For a small drone's fin we need a rudder that swings ±25°. It fills a cut-out from z 160 to z 324 above the belly line, whose front wall is 2.5 mm ahead of the hinge.

The hinge is an upright 2 mm carbon rod, fixed above and below, and lies 1.8 mm left of the fin's middle. From the hinge to the skin it is 2.1 mm on the left and 5.7 mm on the right at the bottom, 2.4 and 6.0 mm at the top. The 1 mm trailing edge is on the fin's middle, 30 mm aft at the bottom and 37 mm at the top.

A 2 mm horn plate goes in from the right at z 208. Its tongue spans 4 to 11 mm aft and ends 0.8 mm right of the hinge; its shoulder rests at 6.5 mm.

Air at 25 m/s asks for 0.04 N m; the stalled servo can give about 0.6 N m. Yearly need: 100.

With the hinge off the middle, the two flanks differ, and so do their bevels. Both slope at 32° from a flat nose 2 mm wide, which lies 1.9 mm ahead of the hinge. At 25° of travel the nose comes 2.1 mm forward and still clears the wall at 2.5 mm.

The shell is sintered PA12, 0.7 mm thick, printed with the hinge upright; both ends are open for the powder. It is 163 mm long, with 0.5 mm of play at each end. There a 4 mm bearing is drilled to 2.05 mm for the rod. So short a surface needs no extra rib to steady the rod.

The deeper right side houses the horn. A solid rib, 4.4 mm wide, carries a flat seat 6.5 mm from the hinge, which stands 0.9 to 2.3 mm proud of the skin. Its slot is 2.2 mm wide and 5.8 mm deep, so the glued tongue, not the thin skin, takes the stalled servo's torque.

The model, in build123d:

```python
"""Rudder."""

import math
from bisect import bisect
from build123d import *

SKIN = 0.7
EDGE = 1.0  # thickness of every trailing edge
FIT = 0.2  # play of printed bores and pockets
LEAD_IN = 0.4
FIN = [(58, 973, 1155, 0, 0.11, 0), (324, 1071, 1167, 0, 0.11, 0), (332, 1075, 1167, 0, 0.10, 0), (337, 1081, 1168, 0, 0.07, 0), (339, 1092, 1168, 0, 0.03, 0)]
FIN_TOP = FIN[1][0]
RUDDER_X, RUDDER_Y, RUDDER_FOOT, RUDDER_HORN = 1130, -1.8, 160, 208  # hinged close under the left skin
ROD_D = 2
NOSE_R = 1.9
END_GAP = 0.5
BEVEL = 32
HINGE_BORE = 2.05
BEARING_L = 4
LINK_T = 2
HORN_SEAT, HORN_FOOT, HORN_TONGUE = 6.5, (2.5, 15), (4, 11)
TAIL_TONGUE = 0.8


def block(x, y, z):
    """A box from its three ranges."""
    x, y, z = sorted(x), sorted(y), sorted(z)
    return Solid.make_box(x[1] - x[0], y[1] - y[0], z[1] - z[0], Plane((x[0], y[0], z[0])))


def about(centre, size):
    return centre - size / 2, centre + size / 2


def spread(pair, by):
    return pair[0] - by, pair[1] + by


def rod(d, start, way, length):
    return Solid.make_cylinder(d / 2, length, Plane(start, z_dir=way))


def bore(d, mouth, way, depth):
    """A hole with a lead-in at its mouth."""
    lead = Solid.make_cone(d / 2 + LEAD_IN + 0.1, d / 2, LEAD_IN + 0.1, Plane(Vector(mouth) - Vector(way) * 0.1, z_dir=way))
    return rod(d, mouth, way, depth).fuse(lead)


Z = Vector(0, 0, 1)
ALL = (-1500, 1500)


def blend(rows, at):
    """The row at a station, on curves that pass through the given rows and never overshoot them."""
    rates = [[(v - u) / (b[0] - a[0]) for u, v in zip(a, b)] for a, b in zip(rows, rows[1:])]
    slopes = [rates[0], *([2 * p * q / (p + q) if p * q > 0 else 0 for p, q in zip(a, b)] for a, b in zip(rates, rates[1:])), rates[-1]]
    k = min(max(bisect([r[0] for r in rows], at) - 1, 0), len(rows) - 2)
    h = rows[k + 1][0] - rows[k][0]
    t = (at - rows[k][0]) / h
    return [(1 + 2 * t) * (1 - t) ** 2 * a + t * (1 - t) ** 2 * h * p + t * t * (3 - 2 * t) * b + t * t * (t - 1) * h * q for a, b, p, q in zip(rows[k], rows[k + 1], slopes[k], slopes[k + 1])]


def foil_row(rows, at):
    """Straight from the first row to the second, then curving into the tip."""
    at = abs(at)
    if at > rows[1][0]:
        return blend(rows, at)
    return [a + (b - a) * (at - rows[0][0]) / (rows[1][0] - rows[0][0]) for a, b in zip(*rows[:2])]


def half_thickness(row, u):
    """NACA four-digit thickness at the part u of the chord, opened to a printable trailing edge."""
    return 5 * row[4] * (row[2] - row[1]) * (0.2969 * u**0.5 - 0.126 * u - 0.3516 * u**2 + 0.2843 * u**3 - 0.1036 * u**4) + EDGE / 2 * u


def flap_section(at, sides, chord, droop, depth=0):
    """A control surface's section about its hinge: a bevelled nose, then straight flanks. sides: its thickness away from and toward the horn."""
    bevel = math.tan(math.radians(BEVEL))
    corners = [Vector(*p, at) for p in ((-NOSE_R, -1), (-NOSE_R + (sides[0] - 1) * bevel, -sides[0]), (chord, droop - EDGE / 2), (chord, droop + EDGE / 2), (-NOSE_R + (sides[1] - 1) * bevel, sides[1]), (-NOSE_R, 1))]
    ways = [(b - a).normalized() for a, b in zip(corners, corners[1:] + corners[:1])]
    inset = [depth, depth, bool(depth) * (2 * depth + 0.8 - EDGE) * chord / (sum(sides) - EDGE), depth, depth, depth]
    return Wire.make_polygon([p + (ways[k] * inset[k - 1] - ways[k - 1] * inset[k]) / ways[k - 1].cross(ways[k]).Z for k, p in enumerate(corners)])


def flap(ends, ribs, horn=None, start=0):
    """A hollow control surface between two sections, open at its ends. It turns on a drilled bearing at each end; those between only stiffen the rod.
    ribs: (from, to, reach aft); horn: (station, end of its tongue); start: how far in the first bearing begins."""
    first, last = ends[0][0], ends[1][0]
    ribs = [*ribs, (first - 1, first + start + BEARING_L, 3), (last - BEARING_L, last + 1, 3)]
    if horn:
        ribs.append((*about(horn[0], LINK_T + 2.4), HORN_FOOT[1]))
    room = Solid.make_loft([flap_section(*end, SKIN) for end in ends], ruled=True).cut(*(block((-5, reach), ALL, (a, b)) for a, b, reach in ribs))
    with BuildPart() as surface:
        add(Solid.make_loft([flap_section(*end) for end in ends], ruled=True))
        add(room, mode=Mode.SUBTRACT)
        add([bore(HINGE_BORE, (0, 0, first), Z, start + BEARING_L + 1), bore(HINGE_BORE, (0, 0, last), -Z, BEARING_L + 1)], mode=Mode.SUBTRACT)
        add(rod(ROD_D + FIT, (0, 0, first + start + BEARING_L + 2), Z, last - first - start - 2 * BEARING_L - 4), mode=Mode.SUBTRACT)
        if horn:
            add(block(HORN_FOOT, (1, HORN_SEAT), about(horn[0], LINK_T + 2.4)))
            add(block(spread(HORN_TONGUE, FIT / 2), (horn[1] - 0.1, HORN_SEAT), about(horn[0], LINK_T + FIT)), mode=Mode.SUBTRACT)
    return surface.part


def flap_end(rows, at, hinge_x):
    """Half thickness at the hinge and chord behind it."""
    row = foil_row(rows, at)
    return half_thickness(row, (hinge_x - row[1]) / (row[2] - row[1])), row[2] - hinge_x


RUDDER_ENDS = spread((RUDDER_FOOT, FIN_TOP), -END_GAP)

ends = [(z, (half + RUDDER_Y, half - RUDDER_Y), chord, -RUDDER_Y) for z in RUDDER_ENDS for half, chord in [flap_end(FIN, z, RUDDER_X)]]

result = flap(ends, [], (RUDDER_HORN, TAIL_TONGUE))
```
